- Earth contact of a car charging connector: grips the car's 6 mm pin and joins it to a flexible 2.5 mm2 core.
- Datum: the plastic face that stops it from behind; forward is positive.
- Plastic bore: 9.4 mm at the front, 10.0 at the back, 28.4 mm deep, then a 6.4 mm mouth for the pin. Water must not pass along it.
- A plate's sleeve, bored 4.5 mm, holds it from behind, 2 mm back from the datum.
- The live contacts' tips stand at +26. Earth must make before them and break after them.
- A coding resistor's 0.6 mm lead is soldered to it at -5, where the plate has a slot.
- All contacts together may take 100 N to mate.
- 20,000 a year, outdoors.

Making first is a matter of length: the tip stands at +28, 2 mm ahead of the live contacts and 0.4 mm short of the bore's end.

Phosphor bronze springs and conducts; silver keeps the contact clean. The round, stepped form is turned from bar.

- **Grip:** two crossed slits, 17.5 mm deep, make four fingers. The 5.7 mm bore touches the pin only in the first 2.5 mm; behind, it opens to 6.3. Each finger moves 0.15 mm and presses with an estimated 8 N, to be tested.
- **Seal and stop:** a groove 7.5 mm across takes a 1.5 mm O-ring, squeezed by about a fifth. An 11.5 mm collar, 2 mm thick, is trapped by the sleeve.
- **Core:** a 3.9 mm stem ends in a crimp bore, 2.3 mm across and 7 deep. Its 0.8 mm wall needs annealing before it is crimped.
- **Resistor:** a 1 mm cross hole lies in solid metal, 2.5 mm clear of the crimp bore.

The part in CadQuery (millimetres):

```python
"""Earth socket. Forward is +z; z = 0 lies 2 mm ahead of the datum, which is at NOSE_FLOOR, so the tip at z = 26 stands at +28."""

from math import radians, tan
import cadquery as cq

LEAD_HOLE = 1
NOSE_FLOOR = -2
POWER = dict(tube=13.8, mouth=6.4, seat=9.4, land=9.6, groove=7.5, cord=1.5, collar=11.5, barrel=3.9, wire=2.3,
             tip=24, bore=5.7, band=2.5, relief=6.3, fingers=8.2, slit=1, slit_l=17.5)
EARTH = POWER | dict(tip=26)  # stands ahead, so that earth makes first and breaks last
LEAD_IN = 0.6
SOCKET_FLOOR = 5
LAND_END = 5
SEAL_Z = 1.5
BARREL_END = -17
CRIMP_L = 7
RESISTOR_Z = -7
FLANGE_T = 4


def turned(*points):
    """Revolves a profile of (diameter, z) about z."""
    return cq.Workplane("XZ").polyline([(d / 2, z) for d, z in points]).close().revolve(360, (0, 0), (0, 1))


def socket_profile(size):
    """Outside of a socket contact as (diameter, z), from its mouth to its crimp barrel."""
    half = size["cord"] * 2 / 3
    return [(size["fingers"] - 0.4, size["tip"]), (size["fingers"], size["tip"] - 0.2), (size["fingers"], LAND_END + 1), (size["land"], LAND_END),
            (size["land"], SEAL_Z + half), (size["groove"], SEAL_Z + half), (size["groove"], SEAL_Z - half), (size["land"], SEAL_Z - half),
            (size["land"], NOSE_FLOOR), (size["collar"], NOSE_FLOOR), (size["collar"], -FLANGE_T), (size["barrel"], -FLANGE_T), (size["barrel"], BARREL_END)]


def socket(size):
    tip = size["tip"]
    bore = [
        (0, SOCKET_FLOOR),
        (size["relief"], SOCKET_FLOOR),
        (size["relief"], tip - size["band"]),  # behind the finger tips the pin runs free
        (size["bore"], tip - size["band"]),  # reamed under the car's pin, so the finger tips press
        (size["bore"], tip - LEAD_IN),
        (size["bore"] + 2 * LEAD_IN * tan(radians(30)), tip),
    ]
    crimp = [(size["wire"], BARREL_END), (size["wire"], BARREL_END + CRIMP_L), (0, BARREL_END + CRIMP_L)]
    contact = turned(*bore, *socket_profile(size), *crimp)

    slit = cq.Workplane("XY", origin=(0, 0, tip)).box(size["collar"], size["slit"], 2 * size["slit_l"])
    for turn in (0, 90):
        contact = contact.cut(slit.rotate((0, 0, 0), (0, 0, 1), turn))
    return contact


# for the coding resistor's lead, ahead of the crimp
lead_hole = (
    cq.Workplane("YZ", origin=(0, 0, RESISTOR_Z))
    .circle(LEAD_HOLE / 2)
    .extrude(EARTH["collar"] / 2, both=True)
)

result = socket(EARTH).cut(lead_hole)
```
